This is the front of the plug by which a tether powers and lifts a sewer crawler, with up to 320 N of pull. Measured from the socket's base, the socket's bore is 14 mm up to 11 and 15 mm from 12 to its mouth at 22, with a 3.1 mm slot from 12.2 to the mouth. A loose ring nut of 17.7 bore draws the plug home by a shoulder at 25; its M22 thread first catches 7 mm from home. Inside go a keyed contact insert, 9.92 × 10, potted in epoxy from 6 to 16, and a rubber seal, 11 × 8, round the 5.5 mm tether. Behind, a sleeve with an internal M16 × 1 thread screws on. It must stay tight in sewage; 150 a year.

Every surface but one hole is round, so the nose is turned, from stainless steel 316 because it lies in sewage.

Its tip is 13.92 across and carries a 12 × 1 O-ring in a groove 12.4 across. The gap to the socket is 0.8, which squeezes the ring by 20%. Behind the tip, 14.9 mm guides the plug in the mouth.

A 3 mm pin at 14.2 does two jobs: outside it runs in the socket's slot, and inside it clocks the contacts. It enters the slot 9.3 mm from home, before the nut can catch at 7, so the plug can't be screwed on in a wrong position. Its hole opens behind the O-ring, where sewage comes, so the epoxy round the insert must also fill the keyway round the pin; the press fit alone is no sure seal.

The nut pulls on a 20 mm flange. The thinnest ring that carries this pull, in the undercut before the M16 thread, has 84 mm² and bears 320 / 84 = 3.8 MPa. The bore is 10 throughout, and squeezes the 11 mm seal onto the tether.

CAD program (build123d, mm):

```python
"""Plug nose."""

import math
from build123d import *

MOUTH = 22
PLUG_KEY = (4.2, 14.2)
TIGHT = 0.02  # a hole in which an m6 dowel stays is reamed this much under its size
AXES = {"X": Vector(1, 0, 0), "Y": Vector(0, 1, 0), "Z": Vector(0, 0, 1)}
MIDDLE = [(0, 0)]
BASED = (Align.CENTER, Align.CENTER, Align.MIN)
CUT = Mode.SUBTRACT


def moved(points, by):
    return [(p[0] + by[0], p[1] + by[1], *p[2:]) for p in points]


def level(axis, at):
    return {"X": Plane.YZ.offset(at), "Y": Plane.XZ.offset(-at), "Z": Plane.XY.offset(at)}[axis]


def seat(axis, at, u=0, v=0, way=1):
    """A place on a level, with its z along the axis (way 1) or against it."""
    return Location(Plane(level(axis, at).from_local_coords((u, v)), x_dir=AXES["Y" if axis == "X" else "X"], z_dir=AXES[axis] * way))


def outline(plane, corners):
    """A closed sketch through corners (u, v). A third number rounds the corner, or chamfers it if it is negative."""
    points, runs = [Vector(c[0], c[1]) for c in corners], []
    for k, corner in enumerate(corners):
        here, size = points[k], corner[2] if len(corner) > 2 else 0
        back, on = (points[k - 1] - here).normalized(), (points[(k + 1) % len(points)] - here).normalized()
        half = math.acos(max(-1, min(1, back.dot(on)))) / 2
        reach = size / math.tan(half) if size > 0 else -size
        crown = here + (back + on).normalized() * (size / math.sin(half) - size) if size > 0 else None
        runs.append((here + back * reach, crown, here + on * reach))
    with BuildSketch(plane) as sketch:
        with BuildLine():
            for (start, crown, end), (following, _, _) in zip(runs, runs[1:] + runs[:1]):
                if crown is not None:
                    ThreePointArc(start, crown, end)
                elif (end - start).length > 1e-6:
                    Line(start, end)
                if (following - end).length > 1e-6:
                    Line(end, following)
        make_face()
    return sketch.sketch


def turn(axis, corners, mode=Mode.ADD):
    """Revolves a half section of (radius, length) about an axis."""
    plane = {"X": Plane(x_dir=(0, 1, 0), origin=(0, 0, 0), z_dir=(0, 0, -1)), "Y": Plane.XY, "Z": Plane.XZ}[axis]
    revolve(outline(plane, corners), Axis((0, 0, 0), AXES[axis]), mode=mode)


def boss(axis, a, b, d, spots=MIDDLE, mode=Mode.ADD):
    with Locations(*(seat(axis, min(a, b), *p) for p in spots)):
        Cylinder(d / 2, abs(b - a), align=BASED, mode=mode)


def drill(axis, a, b, d, spots=MIDDLE):
    boss(axis, a, b, d, spots, CUT)


with BuildPart() as nose:
    turn("Z", [(5, 6.2), (6.96, 6.2, -0.4), (6.96, 7.7), (6.2, 7.7), (6.2, 9.2), (6.96, 9.2), (6.96, 12), (7.45, 12.5), (7.45, MOUTH),
               *moved([(10, 0), (10, 3), (8.75, 3), (8.75, 7.5), (7.2, 7.5), (7.2, 9.5), (8, 9.5), (8, 17, -0.7), (5, 17)], (0, MOUTH))])
    drill("X", 0, 8, 3 - TIGHT, [(0, PLUG_KEY[1])])

result = nose.part
```
